- Job: hold the inner ends of the axles and shafts in a toy rover's twin gearbox, and the top of an upright worm wheel between them.
- Datum: drive axle line and vehicle middle; x forward, y to either side, z up, mm.
- Axle bushes: 6 outside, flanges seated on y = 12.8 from outside; 71 N each.
- Shaft ends: 1.8 across, at x 15.05, z 0 and x 22.60, z 10.02. Gears begin at y 13.15.
- Worm wheel: 22 across, at x 30.1, z 0. Its upper neck is 5.3 across, above a shoulder at z 14.9.
- The worm, 12 across, lies along y at x 15.05. It goes in from above after this part and can first be held 4.5 further back.
- Below: steel floor 0.8 thick, top at z -14.0, slots 4.1 x 1.3 at x 0 and 23, y 12.2.
- Ahead: motor plate at x 34.7. Above: free to z 18.
- 50,000 a year.

Two bearing plates and a top bearing are wanted, so I fold all three from one strip of 0.8 mm galvanised steel, as an upside-down U. The cheeks stand 24 mm apart inside, which leaves the 22 mm worm wheel 1 mm on each side. At the bushes, 71 N on 6 x 0.8 mm is 15 MPa.

The top has a 5.5 mm hole for the wheel's neck, and its underside lies 0.3 mm above the shoulder, so it also keeps the wheel down. It starts only at x = 17. With the worm held 4.5 mm back, its front edge is at 16.55 and it drops in past the top.

Shaft ends run in 1.9 mm holes. The 6 mm bush seats are reamed in line after forming, because both cheeks share the axle line. Two tabs under each cheek pass through the floor's slots and fold flat. A 12 mm tongue ends 0.3 mm behind the motor plate and backs it.

The model, in CadQuery:

```python
"""Gear bridge. The middle plates of the gearbox, joined over the radar's worm wheel.
Drawn in the vehicle's own x, y and z: the brief's datum, the drive axle line, lies at x = -107, z = 29."""

import math
import cadquery as cq

PLAY = 0.2  # of a moulded running fit
AXLE_D = 3
DRIVE_X = -107
END_Z = 29
TAB_FOLD = 2


def polar(radius, degrees):
    return radius * math.cos(math.radians(degrees)), radius * math.sin(math.radians(degrees))


MODULE = 0.5
PINION_TEETH = 10
SECOND_TEETH = 40
OUTPUT_TEETH = 50
MESH_GAP = 0.05
WORM_MODULE = 1
WORM_D = 10
WORM_TEETH = 20
SHAFT_PLAY = 0.1
SHAFT_PILOT = 1.8
SECOND_X = DRIVE_X + MODULE * (PINION_TEETH + OUTPUT_TEETH) / 2 + MESH_GAP
CROWN_RISE = 53  # degrees, from the second shaft
CROWN_X, CROWN_Z = (a + b for a, b in zip((SECOND_X, END_Z), polar(MODULE * (PINION_TEETH + SECOND_TEETH) / 2 + MESH_GAP, CROWN_RISE)))
RADAR_X = SECOND_X + (WORM_D + WORM_MODULE * WORM_TEETH) / 2 + MESH_GAP
FRAME_T = 0.8
FRAME_R = 0.8
FRAME_Z = 14.2
FRAME_TOP = 45
FRAME_REAR, FRAME_SHOULDER, FRAME_KNEE = -114, -90, 34
BRIDGE_Y = 12
BRIDGE_FRONT = -74.2
BRIDGE_TABS = (-107, -84)
BRIDGE_TONGUE = (1.6, 12)
FRAME_TAB = 4
FRAME_TAB_R = 0.4
BUSH = (AXLE_D, 6, 9, 1.5)
SPINDLE_NECK = 5.3


def cheek_outline(front, foot, bush, journal):
    """A cheek of the bridge in the vehicle's x and z."""
    return (
        cq.Workplane("XZ", origin=(0, BRIDGE_Y, 0))
        .polyline([
            (FRAME_REAR, foot), (front, foot), (front, FRAME_TOP - FRAME_T - FRAME_R), (FRAME_SHOULDER, FRAME_TOP - FRAME_T - FRAME_R),
            (FRAME_REAR, FRAME_KNEE + 1.5),
        ])
        .close()
        .pushPoints([(DRIVE_X, END_Z)])
        .circle(bush[1] / 2)
        .pushPoints([(SECOND_X, END_Z), (CROWN_X, CROWN_Z)])
        .circle((journal + SHAFT_PLAY) / 2)
    )


def tab(x, foot, through, thick=FRAME_T, radius=FRAME_TAB_R, width=FRAME_TAB, fold=TAB_FOLD):
    """A tab that passes a slot in sheet `through` thick, and is then folded flat behind it."""
    outer = BRIDGE_Y + thick
    bend_y, bend_z = BRIDGE_Y - radius, foot - through + radius
    under = bend_z - radius
    return (
        cq.Workplane("YZ", origin=(x, 0, 0))
        .moveTo(BRIDGE_Y, foot)
        .lineTo(outer, foot)
        .lineTo(outer, bend_z)
        .tangentArcPoint((bend_y, under - thick), relative=False)
        .lineTo(bend_y - fold, under - thick)
        .lineTo(bend_y - fold, under)
        .lineTo(bend_y, under)
        .tangentArcPoint((BRIDGE_Y, bend_z), relative=False)
        .close()
        .extrude(width / 2, both=True)
    )


flat, foot = BRIDGE_Y - FRAME_R, FRAME_Z + FRAME_T
bend_z = FRAME_TOP - FRAME_T - FRAME_R
inner_y, inner_z = polar(FRAME_R, 45)

# Half of the top, with its bend
bridge = (
    cq.Workplane("YZ", origin=(FRAME_SHOULDER, 0, 0))
    .moveTo(0, FRAME_TOP)
    .lineTo(flat, FRAME_TOP)
    .tangentArcPoint((BRIDGE_Y + FRAME_T, bend_z), relative=False)
    .lineTo(BRIDGE_Y, bend_z)
    .threePointArc((flat + inner_y, bend_z + inner_z), (flat, FRAME_TOP - FRAME_T))
    .lineTo(0, FRAME_TOP - FRAME_T)
    .close()
    .extrude(BRIDGE_FRONT - FRAME_SHOULDER)
)

# Cheek and tabs
bridge = bridge.union(cheek_outline(BRIDGE_FRONT, foot, BUSH, SHAFT_PILOT).extrude(-FRAME_T))
for x in BRIDGE_TABS:
    bridge = bridge.union(tab(x, foot, FRAME_T))
bridge = bridge.mirror("XZ", union=True)

# Tongue, and the hole for the radar's spindle
tongue = cq.Workplane("XY", origin=(BRIDGE_FRONT, 0, FRAME_TOP - FRAME_T)).box(*BRIDGE_TONGUE, FRAME_T, centered=(False, True, False))
spindle_hole = (
    cq.Workplane("XY", origin=(RADAR_X, 0, FRAME_TOP - 2 * FRAME_T))
    .circle((SPINDLE_NECK + PLAY) / 2)
    .extrude(3 * FRAME_T)
)
bridge = bridge.union(tongue).cut(spindle_hole)

result = bridge
```
